In a micro servo's greased gear train, this piece spins on a fixed 1.2 mm pin at up to 5,850 rpm and passes on 5.8 mN m at stall. Heights are from its lowest toothed face: it rests on a 3 mm boss at -0.02 mm; a 9-tooth pinion (module 0.19 mm, shifted 0.55 module, axis 5.6 mm away) drives it 5.56:1 and reaches from -0.25 to 1.6 mm; on the opposite side, at 6.0 mm, it drives a 49-tooth wheel (module 0.2 mm) 4.45:1 between 1.05 and 2.35 mm; and another gear sits above it at 2.75 mm. A fixed boss stands 5.0 mm from the axis on that same side, the deck lies at -0.9 mm, all teeth are 20° involutes, and the yearly need is 200,000.

The two ratios call for a 50-tooth wheel and an 11-tooth pinion, made as one piece so that nothing has to be keyed. The wheel is 9.66 mm over its tips and passes the fixed boss by 0.17 mm. Its face is 0.7 mm, which leaves 0.35 mm below the next wheel.

The pinion is the tight spot. Shifted out by 0.7 module, it has a root diameter of 1.94 mm and keeps a 0.35 mm rim round the 1.25 mm bore. Its tooth load is 5.8 / 1.1 = 5.3 N, near what damp PA6 can bear, so a stall test is needed; unfilled, it flows into teeth this fine.

The total height of 2.73 mm leaves 0.02 mm for grease under the gear above. Three gates sit on the wheel's underside. The deck is 0.9 mm away there, so their pips touch nothing and need no dimples.

CAD program (CadQuery, mm):

```python
"""First gear. Its gates face the sunken deck, and need no dimples."""

import math
import cadquery as cq

BORE_LEAD_IN = 0.1  # at the mouths of bearings and pilots


class Mesh:
    def __init__(self, module, pinion, wheel, centres, shift, pinion_addendum, wheel_addendum, face):
        self.module = module
        self.pinion = pinion
        self.wheel = wheel
        self.centres = centres
        self.shift = shift
        self.pinion_addendum = pinion_addendum
        self.wheel_addendum = wheel_addendum
        self.face = face


AXLE_CENTRES = 6.0
MESH_1 = Mesh(0.19, 9, 50, 5.6, 0.55, 0.85, 1.0, 0.7)  # motor pinion to first gear
MESH_2 = Mesh(0.2, 11, 49, AXLE_CENTRES, 0.7, 0.85, 1.15, 1.3)  # first to second gear
PRESSURE_ANGLE = 20
TIP_CLEARANCE = 0.2  # modules
PINION_ROOT_ROUND = 0.25  # modules from the root to where its round runs into the flank
WHEEL_ROOT_ROUND = 0.55  # likewise: a full round, which leaves no corner at the tooth's foot
BACKLASH = 0.1  # modules, shared by the two gears
WHEEL_GAPS = (0.35, 0.4, 0.25)  # between wheels that overlap, each more than their floats and tilts take up
FILM = 0.02  # of grease under each gear and under the output pin
GEAR_1_Z = 15.9
GEAR_2_Z = GEAR_1_Z + MESH_1.face + WHEEL_GAPS[0]
GEAR_3_Z = GEAR_2_Z + MESH_2.face + WHEEL_GAPS[1]
RUN_PLAY = 0.05  # of the bores on the ground pins, on the diameter
PIN_D = 1.2


def polar(radius, angle):
    return radius * math.cos(angle), radius * math.sin(angle)


def wheel_shift(mesh):
    return mesh.centres / mesh.module - (mesh.pinion + mesh.wheel) / 2 - mesh.shift


def teeth(module, count, shift, addendum, mate_addendum, root_round, first, z):
    """An involute outline with round roots at height z, with a tooth at `first` degrees."""
    alpha = math.radians(PRESSURE_ANGLE)
    base = module * count / 2 * math.cos(alpha)
    root = module * (count / 2 + shift - mate_addendum - TIP_CLEARANCE)
    tip = module * (count / 2 + shift + addendum)
    half = (math.pi / 2 + 2 * shift * math.tan(alpha) - BACKLASH / 2) / count + math.tan(alpha) - alpha
    start, end = (math.sqrt(max(r / base, 1) ** 2 - 1) for r in (root + root_round * module, tip))
    rolls = [start + (end - start) * f for f in (0, 0.4, 0.62, 0.82, 1)]
    flank = [(base * math.hypot(1, t), half - t + math.atan(t)) for t in rolls]
    (foot_r, foot), step = flank[0], 2 * math.pi / count
    outline = cq.Workplane("XY", origin=(0, 0, z))
    for k in range(count):
        mid = math.radians(first) + k * step
        rise, fall = ([polar(r, mid + side * a) for r, a in flank] for side in (-1, 1))
        outline = (
            outline.spline(rise)
            .threePointArc(polar(tip, mid), fall[-1])
            .spline(fall[::-1])
            .threePointArc(polar(root, mid + step / 2), polar(foot_r, mid + step - foot))
        )
    return outline.close()


def pinion_teeth(mesh, toward, z=0):
    """A tooth points toward the mating wheel."""
    return teeth(mesh.module, mesh.pinion, mesh.shift, mesh.pinion_addendum, mesh.wheel_addendum, PINION_ROOT_ROUND, toward, z)


def wheel_teeth(mesh, toward, z=0):
    """A gap points toward the mating pinion."""
    return teeth(mesh.module, mesh.wheel, wheel_shift(mesh), mesh.wheel_addendum, mesh.pinion_addendum, WHEEL_ROOT_ROUND,
                 toward + 180 / mesh.wheel, z)


def compound_gear(driven, wheel_toward, driving, pinion_toward, height):
    """A wheel with a pinion on top that spins on a pin. Origin: the wheel's underside."""
    bore = PIN_D + RUN_PLAY
    pinion = pinion_teeth(driving, pinion_toward, driven.face).extrude(height - driven.face)
    return (
        wheel_teeth(driven, wheel_toward)
        .extrude(driven.face)
        .union(pinion)
        .faces("<Z")
        .workplane(origin=(0, 0, 0))
        .cskHole(bore, bore + 2 * BORE_LEAD_IN, 90)
    )


result = compound_gear(MESH_1, 0, MESH_2, 180, GEAR_3_Z - FILM - GEAR_1_Z)
```
